- Long front cover over the rails and belt of a robot's cross slide. The slide passes behind, above and below it.
- Datum: front faces of the two columns y = 0, forward positive; beam's middle height z = 0; machine middle x = 0.
- Columns: from x = ±360 to ±386, with M3 threads at x = ±382, z = −14 and 16. There is no support between them.
- Slide plate: moves at y = −2.
- Slide arms: pass above z = 41 and below z = −39.
- Lifting unit: its back moves at y = 15.
- Load: a hand's push of 25 N at mid-span must not bring it against the slide plate.
- Visible; 300 a year.

The cover spans 764 mm between its screws and has 2 mm behind it before it rubs, so stiffness decides the section. An extrusion in 6063-T6 puts depth and ribs where they help, at no extra work per piece.

The section is 76 high and 11 deep with a 2.5 mm wall. That leaves 2 mm to each arm and 4 mm to the lifting unit. Two solid ribs, 7 wide, run along the back. They more than double the stiffness, to about 3,300 mm⁴. A push of 25 N then bends the middle by 25 × 764³ / (48 × 70,000 × 3,300) = 1.0 mm, half of the gap. About 50 N would make it touch.

The ribs also sit at the screw heights, so each M3 screw clamps solid metal against the column. Both ends are cut flush with the columns' outer faces, and their edges are broken before anodising.

The part in OpenSCAD (millimetres):

```openscad
// Beam cover. Here the columns' front faces lie at y = -38 and forward is -y; x and z are as in the brief.

$fn = 96;
eps = 0.01;

SIDES = [-1, 1];

CLEARANCE = 3.4;  // M3
HALF_W = 360;

COLUMN_W = 26;
COLUMN_Y = [373, 503];
OUTER_X = HALF_W + COLUMN_W;
BEAM_Y = 411;
BEAM_COVER_Z = [-37, -25, 27, 39];
BEAM_COVER_CROWN = -49;
BEAM_COVER_EDGE = -45;
BEAM_COVER_SEATS_Z = [-14, 16];

back = COLUMN_Y[0] - BEAM_Y;
inner = BEAM_COVER_CROWN + 2.5;

function xy(p) = [p[0], p[1]];
function unit(v) = v / norm(v);

// The points of an arc of radius r that rounds corner p, between its neighbours.
function rounded(before, p, after, r) =
    let (
        a = unit(before - p),
        b = unit(after - p),
        half = acos(a * b) / 2,
        start = p + a * r / tan(half),
        centre = p + unit(a + b) * r / sin(half),
        steps = ceil($fn / 4)
    )
    [for (i = [0 : steps])
        let (t = (180 - 2 * half) * i / steps)
        centre + (start - centre) * cos(t) - a * r * sin(t)];

// A closed outline through corners [u, v], or [u, v, radius] where the corner is rounded.
module outline(points) {
    n = len(points);
    polygon([
        for (i = [0 : n - 1])
            let (p = points[i])
            each len(p) < 3
                ? [p]
                : rounded(xy(points[(i + n - 1) % n]), xy(p), xy(points[(i + 1) % n]), p[2])
    ]);
}

// Sketched in y, z.
module beam_cover_section() {
    low = BEAM_COVER_Z[0];
    low_crease = BEAM_COVER_Z[1];
    high_crease = BEAM_COVER_Z[2];
    high = BEAM_COVER_Z[3];
    ribs = [
        for (z = [BEAM_COVER_SEATS_Z[1], BEAM_COVER_SEATS_Z[0]])
            each [[inner, z + 3.5, 1], [back, z + 3.5], [back, z - 3.5], [inner, z - 3.5, 1]]
    ];
    outline([
        [back, low],
        [BEAM_COVER_EDGE, low, 1],
        [BEAM_COVER_CROWN + 0.6, low_crease],
        [BEAM_COVER_CROWN, low_crease + 0.4],
        [BEAM_COVER_CROWN, high_crease - 0.4],
        [BEAM_COVER_CROWN + 0.6, high_crease],
        [BEAM_COVER_EDGE, high, 1],
        [back, high],
        [back, high - 2.5],
        [BEAM_COVER_EDGE + 2, high - 2.5],
        [inner, high_crease - 1],
        each ribs,
        [inner, low_crease + 1],
        [BEAM_COVER_EDGE + 2, low + 2.5],
        [back, low + 2.5]
    ]);
}

difference() {
    rotate([90, 0, 90])
        linear_extrude(height = 2 * OUTER_X, center = true)
            beam_cover_section();

    // A clearance hole above each seat.
    for (side = SIDES, z = BEAM_COVER_SEATS_Z)
        translate([side * (OUTER_X - 4), back + eps, z])
            rotate([90, 0, 0])
                cylinder(d = CLEARANCE, h = back - BEAM_COVER_CROWN + 2 * eps);
}
```
